A granite table rests on four air springs, and we need the piece that passes its weight to each spring's piston. The stone simply lies on it.

Take the top of the piston's neck as datum. The neck is 150 mm in diameter, with a recess of 40 mm, 4.5 mm deep, and an M8 thread on the axis that ends 24 mm down. A fixed ring surrounds the neck, 164 mm inside and 240 mm outside, its top 6 mm below the datum. When the air is off, the table must come to rest on that ring through your part, even if it has swayed 3 mm sideways.

The stone's flat underside may lie up to 16 mm above the datum. The load is at most 18.7 kN afloat and 16.1 kN on the ring. Indoors, dry, 20 °C; 48 a year.

Two jobs set the diameter: spreading the load under the stone, and landing on the ring. A plate only as wide as the neck would drop through the ring's 164 mm bore. At 200 mm it overlaps the ring all round, still by 13 mm when swayed 3 mm, and lands with 16,100 N / 9,100 mm² = 1.8 MPa. Against the granite it presses with 18,700 / 30,600 = 0.6 MPa.

It is turned from 6061 and anodised. The face for the stone is cut first, then the spigot.

The 39.9 mm spigot, 4 mm long, centres the plate in the piston's recess and stays clear of its floor. One M8 screw on the axis holds the two together. Its head must lie below the stone, so the counterbore is 9 mm deep in a plate of 13 mm. That would leave only 4 mm under the head, but the spigot lies just there and makes it 8 mm.

The part in build123d (millimetres):

```python
"""Load plate."""

from build123d import *

UP = (0, 0, 1)
FRONT = (1, 0, 0)
RIGHT = (0, 1, 0)
MIDDLE = [(0, 0)]


def span(size):
    """A span is (from, to), or one size about zero."""
    return sorted(size) if isinstance(size, (tuple, list)) else (-size / 2, size / 2)


CLEARANCE = {3: 3.4, 4: 4.5, 5: 5.5, 6: 6.6, 8: 9, 10: 11, 12: 13.5, 16: 17.5}
COUNTERBORE = {3: 6.5, 4: 8, 5: 10, 6: 11, 8: 15, 12: 20, 16: 26}
LEAD_IN = 1
DAMPER_H = 60
SPRING_H = 90
ISOLATOR_H = 185
FLOAT_DOWN = 6
STOP_RING_H = 16
LOAD_PLATE_D = 200
SPIGOT_H = 4
SPIGOT_PLAY = 0.1
LOAD_SPIGOT_D = 40
LOAD_PLATE_SINK = 9
STOP_RING_Z = DAMPER_H + SPRING_H
LOAD_PLATE_Z = STOP_RING_Z + STOP_RING_H + FLOAT_DOWN


def face(out, level, pattern=MIDDLE):
    """Places on the face that looks along out and lies at that coordinate; the pattern gives the other two coordinates."""
    k = [abs(v) for v in out].index(1)
    return [Plane((*p[:k], level, *p[k:]), x_dir=FRONT if k else RIGHT, z_dir=out).location for p in pattern]


def drill(places, diameter, depth):
    with Locations(*places):
        Cylinder(diameter / 2, depth, align=(Align.CENTER, Align.CENTER, Align.MAX), mode=Mode.SUBTRACT)


def clear(places, m, depth, sink=0):
    """Clearance holes, counterbored sink deep."""
    drill(places, CLEARANCE[m], depth)
    if sink:
        drill(places, COUNTERBORE[m], sink)


def outline(points, plane):
    """A sketch through points (u, v) or (u, v, corner radius)."""
    with BuildSketch(plane) as sketch:
        Polygon(*[p[:2] for p in points], align=None)
        for u, v, radius in [p for p in points if len(p) == 3]:
            fillet(sketch.vertices().sort_by_distance((u, v, 0))[0], radius)
    return sketch.sketch


def turned(profile, mode=Mode.ADD):
    """An outline (radius, z), revolved about z."""
    revolve(outline(profile, Plane.XZ), Axis.Z, mode=mode)


def disc(diameter, z, edge):
    """Both its edges are chamfered."""
    (low, high), radius = span(z), diameter / 2
    turned([(0, low), (radius - edge, low), (radius, low + edge), (radius, high - edge), (radius - edge, high), (0, high)])


thickness = ISOLATOR_H - LOAD_PLATE_Z
with BuildPart() as part:
    disc(LOAD_PLATE_D, (0, thickness), LEAD_IN)
    disc(LOAD_SPIGOT_D - SPIGOT_PLAY, 2 * SPIGOT_H, LEAD_IN)
    clear(face(UP, thickness), 8, thickness + SPIGOT_H, sink=LOAD_PLATE_SINK)

result = part.part
```
